On each side of a quadcopter, a brace ties the front arm to the rear arm so that their propellers, only 5 mm apart at the tips, can't swing together. It lies on the arms' level top faces. M3 screws come up through the arms at 83.5 and 92 mm either way from its middle, all on one straight line, and one more comes up at the middle through a strut. They are driven with a single key, with nothing held on top. If one motor pulls fully while its neighbour idles, one end can rise 8 mm above the other. Yearly need: 2,000, at low cost and mass.

Nothing may be held on top, so all five holes are 4.2 mm and take M3 press nuts. Two nuts at each end keep the joint from pivoting. What holds the arms apart is the bar's stiffness along its length: a push of 100 N shortens the 167 mm between the inner screws by only 100 × 167 / (8,000 × 10 × 2.5) = 0.08 mm. With both ends clamped, the bar buckles at about 4π² × 8,000 × 13 / 167² = 147 N.

I rout and drill the brace from 2.5 mm phenolic laminate, which is cheap and light. An 8 mm difference in height over the 167 mm between the inner screws bends it to about 3 × 8,000 × 2.5 × 8 / 167² = 17 MPa, which the sheet bears.

The bar is 10 mm wide. It swells to a 5.5 mm radius at the ends and 6.5 mm at the middle, which leaves 3.4 mm and 4.4 mm of laminate round those nut holes, and 2.9 mm beside the other two. Blends of 10 mm radius lead into the swellings without a notch.

The part in CadQuery (millimetres):

```python
"""Side brace."""

import math
import cadquery as cq

BRACE_T = 2.5
NUT_HOLE = 4.2  # standard hole for an M3 broaching nut
BRACE_W, BRACE_END_R, BRACE_BOSS_R, BRACE_BLEND = 10, 5.5, 6.5, 10
BRACE_OUTER, BRACE_INNER = 92, 83.5  # its holes, from the middle
BRACE_HOLES = (-BRACE_OUTER, -BRACE_INNER, 0, BRACE_INNER, BRACE_OUTER)

result = (
    cq.Workplane("XY")
    .rect(2 * BRACE_OUTER, BRACE_W)
    .extrude(BRACE_T)
    .pushPoints([(0, 0)])
    .circle(BRACE_BOSS_R)
    .extrude(BRACE_T)
    .pushPoints([(-BRACE_OUTER, 0), (BRACE_OUTER, 0)])
    .circle(BRACE_END_R)
    .extrude(BRACE_T)
    .edges("|Z")
    .filter(lambda e: math.isclose(abs(e.Center().y), BRACE_W / 2, abs_tol=1e-4))
    .fillet(BRACE_BLEND)
    .faces(">Z")
    .workplane(origin=(0, 0, 0))
    .pushPoints([(x, 0) for x in BRACE_HOLES])
    .hole(NUT_HOLE)
)
```
